In a toy boat's camera drive, one part passes motion from a worm wheel's pinion to a toothed sector. It turns on a fixed steel pin of 1.0 mm. Distances along the pin start at the frame's stop face.

- Input: acetal pinion, 12 teeth, module 0.4, 20°, profile shift +0.25. Its axis is 8.8 mm away and its teeth span 0.1 to 3.0 mm.
- Output: acetal sector of 54 teeth to the full circle, same module, shift −0.25. Its axis is 13.2 mm away, at 130° to the first, and its teeth span 1.7 to 3.5 mm.
- Reduction: 32 to 12 at the input, 54 to 12 at the output.
- A stem 2.6 mm across, at 4.0 mm, keeps the gear on the pin.
- Load: up to 3 N at the sector's teeth with the motor stalled. Speed: 45 rpm, both ways.
- Dry capsule, greased at assembly. 50,000 a year.

Both mates are acetal, so this gear is PA6: unlike plastics run together with less wear. Wheel and pinion are moulded as one, which keeps them in line and needs no joint.

The 32-tooth wheel is 1.2 mm thick. Its tip reaches 6.7 mm from the pin and overlaps the sector in side view, so it must pass in the 1.7 mm beside it. The 12-tooth pinion is 2.5 mm long and covers the sector's 1.8 mm even when the gear floats. In all it is 3.7 mm long, which leaves 0.3 mm of end play.

Twelve teeth would be undercut at 20°. A shift of +0.25 thickens their roots; the wheel takes −0.25, so both centre distances stay standard.

The bore is 1.1 mm for free running, with a 0.3 mm chamfer at the wheel's face to find the pin. The gate sits on the pinion's end, outside the 2.6 mm stem, where its mark rubs on nothing.

CAD program (CadQuery, mm):

```python
"""Middle gear."""

import math
import cadquery as cq

LEAD_IN = 0.3
MODULE, PRESSURE, BACKLASH, SHIFT = 0.4, 20, 0.08, 0.25
PINION_Z = 12
WHEEL_Z = 32
WHEEL_W = 1.2
PINION_W = 2.5
GEAR_BORE = 1.1


def polar(radius, angle):
    return radius * math.cos(math.radians(angle)), radius * math.sin(math.radians(angle))


def teeth(count, shift):
    """Outline of an involute wheel, with a tooth on +x."""
    pitch, pressure = MODULE * count / 2, math.radians(PRESSURE)
    base, tip, root = pitch * math.cos(pressure), pitch + MODULE * (1 + shift), pitch - MODULE * (1.25 - shift)
    half = (MODULE * (math.pi / 2 + 2 * shift * math.tan(pressure)) - BACKLASH / 2) / (2 * pitch) + math.tan(pressure) - pressure

    def flank(radius, angle, way):
        roll = math.acos(min(base / radius, 1))
        return polar(radius, angle + way * math.degrees(half - math.tan(roll) + roll))

    middle, step = (base + tip) / 2, 360 / count
    outline = cq.Workplane("XY").moveTo(*flank(root, -step, 1))
    for k in range(count):
        angle = k * step
        outline = (
            outline.lineTo(*flank(root, angle, -1))
            .lineTo(*flank(base, angle, -1))
            .threePointArc(flank(middle, angle, -1), flank(tip, angle, -1))
            .lineTo(*flank(tip, angle, 1))
            .threePointArc(flank(middle, angle, 1), flank(base, angle, 1))
            .lineTo(*flank(root, angle, 1))
        )
    return outline.close()


wheel = teeth(WHEEL_Z, -SHIFT).extrude(WHEEL_W)
pinion = teeth(PINION_Z, SHIFT).extrude(PINION_W).translate((0, 0, WHEEL_W))

result = (
    wheel.union(pinion)
    .faces(">Z")
    .workplane(origin=(0, 0, 0))
    .hole(GEAR_BORE)
    .faces("<Z")
    .edges(cq.selectors.NearestToPointSelector((0, 0, 0)))
    .chamfer(LEAD_IN)
)
```
